Three fingers of a small gripper, 120° apart, are closed together by one cam on a gearmotor's 3 mm D-shaft, 2.5 mm across the flat. Measured down from the motor's face, the shaft ends at 9.5 mm; the fingers' nylon shoes, with spherical faces of 8 mm radius, have their centres at 5.2 mm, 12.5 mm from the axis when open and 14.8 mm when shut, after 90° of turn; a fixed tube of 5.2 mm bore starts at 9.5 mm, and a quarter of its rim rises to 7.6 mm as the homing stop, whose face lies straight across the axis from one finger. Seen from the motor, the cam shuts clockwise. Each shoe presses with about 7 N in use and 13 N at the limit, or 39 N if one finger alone is stopped, plus a light spring; the cam goes in after the fingers, from the motor's side, when the shoes stand about 0.4 mm too far in, and 20,000 are needed yearly.

Three equal lobes push all the shoes at once, so in a normal grip their side forces cancel and the motor's shaft feels only torque. Each flank lifts its shoe evenly, 2.3 mm over 90° of the 120° that a lobe has, and the rest is the way back. The lobes are 4 mm high, with the shoes touching near the middle.

Acetal runs well against greased nylon and is moulded to size, D-bore included. The bore has 0.03 mm of play, so the cam slides onto the shaft without pressing on the motor's bearings.

Below the lobes a 5 mm stem turns in the fixed tube and steadies the cam when one finger alone is stopped. A small lug beside it meets the raised rim, which gives the open position for homing.

Because the shoes stand too far in at assembly, the lobes' lower edge has a chamfer, 0.8 mm wide and 1 mm high, that pushes them back as the cam goes in. The part is fed at its top, away from the flanks.

The model, in build123d:

```python
"""Claw cam. Three lobes push the fingers' tails outward; their forces cancel, and none runs along the motor's shaft.
It slides on the shaft's flat, shut in between the shaft's end and the fixed tube.
The motor's face lies at z = -10, and its shaft points down"""

import math
from build123d import *

SLIP = 0.03  # the play of a D bore that is slid onto a gearmotor's shaft, whose bearings bear no press
FINGERS = (0, 120, 240)
SHOE_CENTRE = (12.5, -15.2)
SHOE_R = 8
CARRIER_FACE = -10
CAM_TOP, CAM_LOW, CAM_STEM, CAM_BEARING = -13.3, -17.3, (5, -22.5), -19.5  # the lobes; the stem's diameter and end; the top of its bearing
CAM_LEAD = (0.8, 1)  # the chamfer under the lobes
GRIP_SHUT = 90
CAM_RISE = 2.3


def level(z):
    return Plane.XY.offset(z)


def polar(r, angle, at=(0, 0)):
    return at[0] + r * math.cos(math.radians(angle)), at[1] + r * math.sin(math.radians(angle))


def disc(d, at=(0, 0)):
    with BuildSketch() as sketch, Locations(at):
        Circle(d / 2)
    return sketch.sketch


def pad(sketch, plane, height, draft=0.0, edge=0):
    """The sketch extruded from the plane, either way; it narrows by the draft, and its far edge is rounded."""
    way, face = plane.z_dir * math.copysign(1, height), (plane * sketch).faces()[0]
    face = face if face.normal_at().dot(way) > 0 else -face
    solid = Solid.extrude_taper(face, face.normal_at() * abs(height), draft) if draft else Solid.extrude(face, way * abs(height))
    if edge:
        solid = solid.fillet(edge, max(solid.faces(), key=lambda f: f.center().dot(way)).edges())
    return solid


def post(plane, at, d, height, draft=0.0):
    """A round post from the plane, either way; it narrows by the draft, or widens if that is negative."""
    foot = Plane(plane.from_local_coords(at), x_dir=plane.x_dir, z_dir=plane.z_dir * math.copysign(1, height))
    far = d / 2 - abs(height) * math.tan(math.radians(draft))
    return Solid.make_cone(d / 2, far, abs(height), foot) if draft else Solid.make_cylinder(d / 2, abs(height), foot)


def block(x0, x1, y0, y1, z0, z1):
    return Solid.make_box(x1 - x0, y1 - y0, z1 - z0, Plane((x0, y0, z0)))


def flatted(d, across):
    """A D-shaft's section, its flat toward +y."""
    with BuildSketch() as sketch:
        Circle(d / 2)
        with Locations((0, across)):
            Rectangle(d, d, mode=Mode.SUBTRACT)
    return sketch.sketch


GRIP_SHAFT = 9.5  # how far the motor's shaft stands out


def cam_flank(turn, less=0.0):
    """Where the cam touches a finger's shoe after this turn; the centre of the shoe's sphere runs on an even spiral."""
    r = SHOE_CENTRE[0] + CAM_RISE * turn / GRIP_SHUT
    return polar(-SHOE_R - less, turn - math.degrees(math.atan2(CAM_RISE / math.radians(GRIP_SHUT), r)), polar(r, turn))


def cam_lobes(less=0.0):
    flank = Edge.make_spline([cam_flank(-50)] + [cam_flank(turn, less) for turn in (-25, 0, 20, 40, 60, 80, GRIP_SHUT + 6 - 6 * less)])
    flanks = [flank.rotate(Axis.Z, a) for a in FINGERS]
    return Face(Wire([edge for a, b in zip(flanks, flanks[1:] + flanks[:1]) for edge in (a, Edge.make_line(a @ 1, b @ 0))]))


(less, high), end = CAM_LEAD, CARRIER_FACE - GRIP_SHAFT
with BuildPart() as cam:
    for z, sketch in ((CAM_LOW, cam_lobes(less)), (CAM_LOW + high, cam_lobes())):
        with BuildSketch(level(z)):
            add(sketch)
    loft(ruled=True)
    add([pad(cam_lobes(), level(CAM_TOP), CAM_LOW + high - CAM_TOP), pad(disc(CAM_STEM[0]), level(CAM_LOW), CAM_STEM[1] - CAM_LOW, 0.5, 0.4)])
    add(block(-3.8, -2, 0, 2, CAM_BEARING + 0.3, CAM_LOW))  # the lug that meets the stop
    add(pad(flatted(3 + SLIP, 2.5 + SLIP).rotate(Axis.Z, 180), level(CAM_TOP), end - CAM_TOP), mode=Mode.SUBTRACT)  # the motor's 3 mm D-shaft
    add([post(level(CAM_TOP), (0, 0), 3.6, -0.8, 45), post(level(end), (0, 0), 1.8, CAM_STEM[1] - end)], mode=Mode.SUBTRACT)

result = cam.part
```
